On a pipette controller the nose swings 20 degrees in a round opening of the body. This part moves with the nose and keeps the opening covered. Depths are below the pivot centre, in mm.
- Body opening: 23.3 radius about the pivot axis, which runs left to right.
- Fixed sleeves stand on that axis at both sides, 9.8 diameter at their inner ends and, with their draft, 10 where they pass this part's sides.
- It sits on the nose's flange: 34 diameter over a bead 0.4 proud, with two side flats 32 apart, depth 10.2 to 12.2; the bead's upper edge is at depth 11.2. It may turn on the flange by 5 degrees at most.
- A 28 mm male thread continues below the flange. A screwed cone comes up it to depth 14 and presses here, with up to 25 N from the pipette.
- It goes on from below, by hand, without loose fasteners.
- Ethanol wipes. Yearly need: 20,000.

The outside is round about the pivot axis at 23 mm radius, so the gap to the opening stays 0.3 mm through the whole swing. The sides are flattened to 41 mm across.

A floor 1.8 mm thick fills the space between flange and cone, and the cone clamps it there. A recess with two flats, 32.3 mm apart, takes the flange and stops the part after 1.6 degrees of turn. Two hooks, front and rear, snap 0.35 mm over the bead and hold the part while the cone is off. Each is 5.6 mm wide.

ABS suits a snap this shallow and gives a good visible surface. It is moulded in a plain two-part tool: the floor is open under each hook, so the cavity reaches through and forms the hook without a slide. The cone hides those windows afterwards. The upper rim is cut on a slant, and shallow notches in it, of 5.7 mm radius, clear the sleeves by 0.7 mm while the part stands straight.

Flats and notches allow for the turn on the flange, since tightening the cone drags the part round to its stop. There 0.35 mm is left at the sleeves. Flats 32.7 mm apart would let it turn 3.9 degrees; with notches of 5.4 mm radius the rim would then meet the sleeves from about 2 degrees and overlap them by 0.27 mm at the stop, and the nose would rub or jam. The hooks must be snapped on one after the other, since the closer flats leave the sides only 0.15 mm each to give.

CAD program (build123d, mm):

```python
"""Shield."""

from build123d import *

BALL, BALL_WIDE, BALL_FLAT, BALL_WALL = 23, 21.6, 20.5, 1.8
CONE_TOP = 14
THREAD = 28
FLANGE, FLANGE_FLATS, FLANGE_TOP, BEAD, HOOK = 34, 32, 10.2, 0.4, 6
FLANGE_SEAT = CONE_TOP - BALL_WALL
SLEEVE = 9.8


def turned(outline, axis=Axis.Z):
    """A body of revolution from (radius, place along the axis)."""
    with BuildPart() as body:
        with BuildSketch(Plane(axis.position, z_dir=Plane(axis.position, z_dir=axis.direction).x_dir, x_dir=axis.direction)):
            Polygon(*[(along, r) for r, along in outline], align=None)
        revolve(axis=axis)
    return body.part


def ball(grow=0.0):
    """The shield's outside: round about the pivot's axis, with a flat at each end."""
    with BuildPart() as body:
        with BuildSketch():
            Ellipse(BALL + grow, BALL_WIDE + grow)
            Rectangle(2 * BALL, 2 * (BALL_FLAT + grow), align=(Align.MIN, Align.CENTER), mode=Mode.INTERSECT)
        revolve(axis=Axis.Y)
    return body.part


def shield_rim():
    return Plane((0, 0, -4.6), x_dir=(1, 0, 0.06), z_dir=(-0.06, 0, 1))


def flange_rim(play=0.0):
    """The bead over which the shield's two hooks snap, as (radius, z)."""
    r, ledge = FLANGE / 2 + play, 2 * play - FLANGE_TOP - 1
    return [(r - BEAD, -FLANGE_TOP), (r - BEAD, ledge + 0.03), (r, ledge), (r, 0.55 - FLANGE_SEAT), (r - BEAD, -FLANGE_SEAT)]


def sleeve_room():
    """Clears the fixed sleeves, also when the shield has turned on the flange as far as its flats allow."""
    return turned([(0, -BALL), (SLEEVE / 2 + 0.8, -BALL), (SLEEVE / 2 + 0.8, BALL), (0, BALL)], Axis.Y)


def hook_windows():
    """The shield's floor is open under each hook; the cone covers it."""
    with BuildPart() as windows:
        with BuildSketch(Plane.XY.offset(flange_rim(0.05)[2][1])):
            Circle(FLANGE / 2 + 0.05)
            Rectangle(2 * FLANGE, HOOK, mode=Mode.INTERSECT)
        extrude(amount=-CONE_TOP)
    return windows.part


with BuildPart() as room:
    add(ball(-BALL_WALL + 0.2))
    split(bisect_by=Plane.XY.offset(-FLANGE_TOP))
with BuildPart() as hooks:
    top, lip, root = flange_rim(0.05)[:3]
    add(turned([top, lip, root, (root[0] + 0.5, root[1]), (root[0] + 0.5, top[1])]))
    Box(2 * FLANGE, HOOK - 0.4, 2 * FLANGE, mode=Mode.INTERSECT)
with BuildPart() as shield:
    add(ball())
    split(bisect_by=Plane.XY.offset(-CONE_TOP))
    split(bisect_by=shield_rim(), keep=Keep.BOTTOM)
    add(room.part, mode=Mode.SUBTRACT)
    with BuildSketch(Plane.XY.offset(-FLANGE_SEAT)):
        Circle(FLANGE / 2 + 0.05)
        Rectangle(2 * FLANGE, FLANGE_FLATS + 0.3, mode=Mode.INTERSECT)  # stops the turn at 1.6 degrees
    extrude(amount=FLANGE_SEAT, mode=Mode.SUBTRACT)
    add(hook_windows(), mode=Mode.SUBTRACT)
    add(hooks.part)
    Cylinder(THREAD / 2 + 0.2, 2 * BALL, mode=Mode.SUBTRACT)
    add(sleeve_room(), mode=Mode.SUBTRACT)

result = shield.part
```
